This hollow beam hangs from a robot and feeds vacuum to 23 suction cups. Datum: underside, mid-length; x across, y along, z up; mm.

- Caps 130 x 50 close the ends at y ±202. M5 screws enter 13 at x ±59.5, z 8 and 37.5. Cap tongues: 66 wide, 18 long, z 39 to 50.
- Cap seals, 2 mm cord, run at x ±53.8, z 2.4 and 38.15, and round the tongue at z 47.5.
- Slot-8 nuts slide along the top at x ±49 and both sides at z 21.5.
- Hose port at y -142: pilot 57.6 over a 0.5 screen; M4 screws at ±31, ±25, entering 6.
- Cup stems M8 x 1, tips at z 7.5, O-rings 8 x 1.5. Rows x -40, 0, 40 hold 8, 7, 8 at pitch 54.
- A 6.35 steel ball on each tip shuts an uncovered cup below 13 l/min, but leaks about 11 at -30 kPa.
- Cups pull 250 N. Yearly: 600.

One extrusion die gives the chamber, four T-slots and three ribs; a box of plates would have long seams to seal. I take 6063-T6, sawn to 404 mm and machined. The 3 mm wall between chamber and side slot is also the land for the cap's cord.

The ribs are 13 mm wide and reach z 16.5, so each ball's cell is bored in solid metal. The ball floats at 10.3 mN / 31.7 mm² = 325 Pa, or 23 m/s. Through the 6.8 mm² gap of a 7 mm reamed chamber that is about 9.5 l/min. A chamber of 7.15 mm would add 24%, too near the limit of 13. The seat is 2 mm, and a 1.25 mm hole beside it gives the wanted leak.

A gland 1.2 mm deep squeezes the O-ring 20%. The end notches have mouths rounded by 2 mm, which lead the cap's seal in. The cap and port threads are blind and stay outside the vacuum.

The part in CadQuery (millimetres):

```python
"""Body."""

import cadquery as cq

LENGTH = 420
WIDTH = 130
HEIGHT = 50
CAP_T = 8
BODY_L = LENGTH - 2 * CAP_T
CORNER_R = 5
EDGE_R = 0.5
FOOT_CHAMFER = 0.5
FLUTE_R, FLUTE_DEEP, FLUTE_PITCH = 0.6, 0.3, 2
FLUTES = [(sx * (WIDTH / 2 + FLUTE_R - FLUTE_DEEP), z + k * FLUTE_PITCH) for sx in (-1, 1) for z in (3.5, 41.5) for k in range(3)]
SLOT_SPAN = 98
SIDE_SLOT_Z = 21.5
SLOT_MOUTH = 8.2
SLOT_LIP = 2
SLOT_W = 16.5
SLOT_KNEE = 5
SLOT_DEEP = 9.7
SLOT_R = 1.5
WALL = 3
FLOOR_T = 4
SHOULDER_T = 3.5
ROOF_T = 5
ROOF_W = 53
RIB_W = 13
RIB_TOP = 16.5
CHAMBER_R = 2
CHAMBER_X = WIDTH / 2 - SLOT_DEEP - WALL
SHOULDER_Z = HEIGHT - SLOT_DEEP - SHOULDER_T
PITCH = 54
ROW_GAP = 40
ROWS = {-ROW_GAP: 8, 0: 7, ROW_GAP: 8}
CUPS = [(x, (k - (count - 1) / 2) * PITCH) for x, count in ROWS.items() for k in range(count)]
M4 = dict(d=4, pitch=0.7, core=3.3, clear=4.5)
M5 = dict(d=5, pitch=0.8, core=4.2, clear=5.5)
M8X1 = dict(d=8, pitch=1, core=7, clear=8.3)
CELL_D = M8X1["core"]  # reamed to H7, since the gap round the ball sets the flow that lifts it
CELL_DRILL = 6.8
CELL_TAP, CELL_REAM, CELL_DEEP = 9, 14.5, 15.4
SEAT_D = 2
BLEED_D, BLEED_OFF = 1.25, 2.6
CAP_SCREWS = [(sx * 59.5, z) for sx in (-1, 1) for z in (8, 37.5)]
CAP_TAP, CAP_DRILL = 16, 19
TONGUE_W = 66
TONGUE_L = 18
TONGUE_R = 2  # the notch keeps its cutter's radius
TONGUE_GAP = 0.15
NOTCH_LEAD = 2  # the notch's mouth is rounded to lead the gasket in
NOTCH_W = TONGUE_W + 2 * TONGUE_GAP
NOTCH_L = TONGUE_L + TONGUE_GAP
PORT_Y = 68 - LENGTH / 2
PORT_SCREWS = [(sx * 31, sy * 25) for sx in (-1, 1) for sy in (-1, 1)]
PORT_TAP, PORT_DRILL = 7.5, 9
PORT_BORE = 52
PILOT_D = 58
PILOT_DEEP = 3
GLAND_D, GLAND_DEEP = 11.5, 1.2


def outline(corners):
    """A face from corners (u, v) or (u, v, radius)."""
    sketch = cq.Sketch().polygon([c[:2] for c in corners + corners[:1]])
    for u, v, radius in (c for c in corners if len(c) > 2):
        sketch = sketch.reset().vertices(cq.selectors.NearestToPointSelector((u, v, 0))).fillet(radius)
    return sketch.reset()


def both_sides(half):
    """The corners of a symmetric outline from those of its right half."""
    return half + [(-c[0], *c[1:]) for c in reversed(half)]


def slot_corners():
    """Corners of a T-slot (across it, depth, radius), from one side of the mouth round the floor to the other."""
    mouth, pocket = SLOT_MOUTH / 2, SLOT_W / 2
    return both_sides([(mouth, 0, EDGE_R), (mouth, SLOT_LIP, EDGE_R), (pocket, SLOT_LIP, SLOT_R), (pocket, SLOT_KNEE, SLOT_R), (mouth, SLOT_DEEP, SLOT_R)])


TOP_SLOT = [(SLOT_SPAN / 2 + s, HEIGHT - d, r) for s, d, r in slot_corners()]
SIDE_SLOT = [(WIDTH / 2 - d, SIDE_SLOT_Z - s, r) for s, d, r in slot_corners()]
BODY_OUTLINE = both_sides([(WIDTH / 2 - FOOT_CHAMFER, 0), (WIDTH / 2, FOOT_CHAMFER), *SIDE_SLOT, (WIDTH / 2, HEIGHT, CORNER_R), *TOP_SLOT])
CHAMBER = both_sides([
    (RIB_W / 2, RIB_TOP, CHAMBER_R), (RIB_W / 2, FLOOR_T, CHAMBER_R),
    (ROW_GAP - RIB_W / 2, FLOOR_T, CHAMBER_R), (ROW_GAP - RIB_W / 2, RIB_TOP, CHAMBER_R), (ROW_GAP + RIB_W / 2, RIB_TOP, CHAMBER_R), (ROW_GAP + RIB_W / 2, FLOOR_T, CHAMBER_R),
    (CHAMBER_X, FLOOR_T, CHAMBER_R), (CHAMBER_X, SHOULDER_Z, CHAMBER_R), (ROOF_W / 2, SHOULDER_Z, CHAMBER_R), (ROOF_W / 2, HEIGHT - ROOF_T, CHAMBER_R),
])
ENDS = [cq.Plane((0, s * BODY_L / 2, 0), (-s, 0, 0), (0, s, 0)) for s in (-1, 1)]

profile = cq.Workplane("XZ", origin=(0, BODY_L / 2, 0))
body = (
    profile.placeSketch(outline(BODY_OUTLINE)).extrude(BODY_L)
    .cut(cq.Workplane(profile.plane).placeSketch(outline(CHAMBER)).extrude(BODY_L))
    .cut(cq.Workplane(profile.plane).pushPoints(FLUTES).circle(FLUTE_R).extrude(BODY_L))
)

# At each end: the tongue's notch with its lead-in, and four blind threads in the solid corners
notch = cq.Sketch().rect(NOTCH_W, 2 * NOTCH_L).vertices().fillet(TONGUE_R).reset()
body = body.cut(
    cq.Workplane(origin=(0, 0, HEIGHT))
    .pushPoints([(0, -BODY_L / 2), (0, BODY_L / 2)])
    .placeSketch(notch)
    .extrude(SHOULDER_Z - HEIGHT - 1)
)
body = (
    body.edges("|Z")
    .filter(lambda e: abs(abs(e.Center().x) - NOTCH_W / 2) + abs(abs(e.Center().y) - BODY_L / 2) < 0.01)
    .fillet(NOTCH_LEAD)
)
for end in ENDS:
    body = (
        body.copyWorkplane(cq.Workplane(end))
        .pushPoints(CAP_SCREWS)
        .cboreHole(M5["core"], M5["d"], CAP_TAP, CAP_DRILL)
    )

# The port's bore, its pilot seat and four blind threads
body = (
    body.copyWorkplane(cq.Workplane(origin=(0, PORT_Y, HEIGHT)))
    .pushPoints([(0, 0)])
    .cboreHole(PORT_BORE, PILOT_D, PILOT_DEEP, HEIGHT - SHOULDER_Z)
    .pushPoints(PORT_SCREWS)
    .cboreHole(M4["core"], M4["d"], PORT_TAP, PORT_DRILL)
)

# Valve cells: the O-ring's gland, the stem's thread, the ball's chamber, and seat and bleed hole in its ceiling
for diameter, depth in [
    (GLAND_D, GLAND_DEEP),
    (M8X1["d"], CELL_TAP),
    (CELL_D, CELL_REAM),
    (CELL_DRILL, CELL_DEEP),
    (SEAT_D, RIB_TOP + 1),
]:
    body = body.cut(cq.Workplane().pushPoints(CUPS).circle(diameter / 2).extrude(depth))
body = body.cut(
    cq.Workplane(origin=(0, BLEED_OFF, CELL_DEEP))
    .pushPoints(CUPS)
    .circle(BLEED_D / 2)
    .extrude(RIB_TOP - CELL_DEEP)
)

result = body
```
